- The left side of a forklift's overhead guard: front post, roof rail and rear post. 60 a year.
- Datum: floor under the front axle, x to the rear, z up.
- It bolts to the frame's outer faces, 522 mm from the centre line, with M10 screws at (38, 776), (97, 1,041), (1,551, 740) and (1,543, 900).
- Roof members meet its inner side from x 515 to 1,275, with their tops at z 2,209.
- It also carries a sign on M6 screws at (184, 1,435) and (1,517, 1,435), and a lamp on M6 screws at (1,498, 1,830) and (1,492, 1,950).
- A cable of 12 mm has to get from the rear post at z 1,070 to the roof at x 1,190, protected.
- A cabinet hinged on the rear post bends it sideways with 470 N m when swung out.
- Total width of the truck: 1,350 mm at most.

Posts and rail are one continuous line, so I bend them from one rectangular tube and need no welded corners at the roof. The tube is 70 × 50 mm with a 4 mm wall, in S355, with the 70 mm in the hoop's plane. Sideways its section modulus is 12,900 mm³, so the cabinet's 470 N m give 36 MPa in the full tube. The cable's lower hole, just below the cabinet's hinges, leaves 8,600 mm³ and gives 55 MPa. Even three times that at the hole's edge, 165 MPa, stays well below the steel's yield point of 355 MPa.

The front post leans back 12.5° and the rear one forward 2.75°, as the bolt points ask. Both bends have a radius of 210 mm at the tube's middle, three times its depth.

The M10 screws would crush a hollow post. Their holes are therefore 20.1 mm, for welded sleeves that carry the clamping force across. The inner face is at 525 mm, which leaves 3 mm for shims against the welded frame. Two 30 mm holes in the inner wall let the cable run inside the tube. Sign and lamp screws pass through 6.6 mm holes.

CAD program (CadQuery, mm):

```python
"""Guard hoop, left side. x and z are the truck's, y runs to the right. It is drawn 1,100 mm to the right of its place, so the face at y 575 is its inner one."""

import math
import cadquery as cq

GUARD_TOP, POST_D, POST_Y, POST_WALL, HOOP_R = 2215, 70, (525, 575), 4, 210
FRONT_FOOT, FRONT_LEAN, REAR_FOOT, REAR_LEAN = (8, 640), 12.5, (1553, 688), 2.75
SLEEVE_D = 20


def cos(angle):
    return math.cos(math.radians(angle))


def sin(angle):
    return math.sin(math.radians(angle))


def tan(angle):
    return sin(angle) / cos(angle)


def front_post(z):
    """The front post's middle at a height."""
    return FRONT_FOOT[0] + (z - FRONT_FOOT[1]) * tan(FRONT_LEAN), z


def rear_post(z):
    return REAR_FOOT[0] - (z - REAR_FOOT[1]) * tan(REAR_LEAN), z


FRONT_POST_HOLES, REAR_POST_HOLES = [front_post(776), front_post(1041)], [rear_post(740), rear_post(900)]
SIGN_HOLES, REAR_LAMP_HOLES = [front_post(1435), rear_post(1435)], [rear_post(1830), rear_post(1950)]
POST_LEADS = [rear_post(1070), (1190, GUARD_TOP - POST_D / 2)]
POST_LEAD_D = 30


def hoop_path():
    top = GUARD_TOP - POST_D / 2
    # from each corner to the ends of its bend
    front = HOOP_R * tan((90 - FRONT_LEAN) / 2)
    rear = HOOP_R * tan((90 - REAR_LEAN) / 2)
    return (
        cq.Workplane("XZ", origin=(0, sum(POST_Y) / 2, 0))
        .moveTo(*FRONT_FOOT)
        .lineTo(*front_post(top - front * cos(FRONT_LEAN)))
        .tangentArcPoint((front_post(top)[0] + front, top), relative=False)
        .lineTo(rear_post(top)[0] - rear, top)
        .tangentArcPoint(rear_post(top - rear * cos(REAR_LEAN)), relative=False)
        .lineTo(*REAR_FOOT)
    )


def hoop_bar(width, depth, radius):
    """A solid bar with rounded corners, bent along the hoop."""
    foot = cq.Plane(
        origin=(FRONT_FOOT[0], sum(POST_Y) / 2, FRONT_FOOT[1]),
        xDir=(0, 1, 0),
        normal=(sin(FRONT_LEAN), 0, cos(FRONT_LEAN)),
    )
    section = cq.Sketch().rect(width, depth).vertices().fillet(radius)
    return cq.Workplane(foot).placeSketch(section).sweep(hoop_path())


width = POST_Y[1] - POST_Y[0]
inner_face = cq.Workplane("XZ", origin=(0, POST_Y[1], 0))

tube = hoop_bar(width, POST_D, 2 * POST_WALL).cut(
    hoop_bar(width - 2 * POST_WALL, POST_D - 2 * POST_WALL, POST_WALL)
)

hoop = (
    tube.copyWorkplane(inner_face)
    .pushPoints(FRONT_POST_HOLES + REAR_POST_HOLES)
    .circle((SLEEVE_D + 0.1) / 2)
    .cutBlind(width)
    .copyWorkplane(inner_face)
    .pushPoints(REAR_LAMP_HOLES + SIGN_HOLES)
    .circle(6.6 / 2)
    .cutBlind(width)
    .copyWorkplane(inner_face)
    .pushPoints(POST_LEADS)
    .circle(POST_LEAD_D / 2)
    .cutBlind(POST_WALL)  # the roof harness runs inside it
)

result = hoop
```
